A floating wrist pin must not touch the cylinder wall of a model engine; one clip at each end keeps it in the piston.
- The pin is 3.97 mm in diameter and 15.8 mm long, in a 4 mm cross hole.
- Each clip sits in a groove of the hole, 4.38 mm in diameter and 0.4 mm wide, centred 8.15 mm from the piston's axis.
- The piston is 18.5 mm in diameter, and nothing may stand out of it.
- The clip goes in through the 4 mm hole, and comes out again for repair, with fine pliers only.
- It runs hot and oily, at 25,000 rpm.
- 40,000 a year, two to an engine.

Spring steel wire of 0.35 mm, bent in one pass, does this without any machining. It has 0.05 mm of play in the groove's width.

The free ring is 4.5 mm outside. The groove closes it to 4.38 mm, so it presses outward, and about 0.16 mm of the wire stands into the hole to stop the pin. The pin keeps 0.075 mm of float at each end.

To pass the 4 mm hole, the ring's mean radius closes from 2.075 to 1.825 mm. The wire's surface strains by 0.175 × (1/1.825 − 1/2.075) = 1.2%, a stress of about 2,400 MPa. Hard spring wire this thin has a strength of about 2,600 MPa, and bears it because the ring closes further the way it was bent. Wire of 0.5 mm would strain by 1.8% and stay bent.

A free ring no larger than its groove would not press on it: at 25,000 rpm it would shake, wear the groove and could come out. The piston's acceleration reaches 75,000 m/s² there, which throws the clip's 9.7 mg about with 0.7 N. The groove closes the ring's radius by 0.06 mm, so each end presses with about 1.2 × E × I × 0.06 / R³ = 1.2 × 206,000 × 0.00074 × 0.06 / 2.015³ = 1.3 N, and the clip stays put. A free ring of 4.45 mm would press with only 0.8 N, which leaves too little for the scatter of bent wire.

The ring covers 270°. Its end then turns inward through 120° on a 0.8 mm radius into a straight tang of 1.4 mm. Pliers grip the tang to wind the clip in and out.

The part in CadQuery (millimetres):

```python
"""Pin clip. G-shaped: pliers wind it in and out by the tang."""

import math

import cadquery as cq

CLIP_WIRE = 0.35
CLIP_R = 2.075  # when free; the groove closes it to 2.015, so that it presses outward
CLIP_ARC = 270
TANG_R, TANG_BEND, TANG_L = 0.8, 120, 1.4


def polar(r, angle, center=(0, 0)):
    a = math.radians(angle)
    return (center[0] + r * math.cos(a), center[1] + r * math.sin(a))


# the bend's centre lies on the radius to the end of the ring
bend_center = polar(CLIP_R - TANG_R, CLIP_ARC)

path = (
    cq.Workplane("XY")
    .moveTo(CLIP_R, 0)
    .threePointArc(polar(CLIP_R, CLIP_ARC / 2), polar(CLIP_R, CLIP_ARC))
    .threePointArc(
        polar(TANG_R, CLIP_ARC + TANG_BEND / 2, bend_center),
        polar(TANG_R, CLIP_ARC + TANG_BEND, bend_center),
    )
    .polarLine(TANG_L, CLIP_ARC + TANG_BEND + 90)
)

clip = (
    cq.Workplane("XZ")
    .center(CLIP_R, 0)
    .circle(CLIP_WIRE / 2)
    .sweep(path)
)

result = clip
```
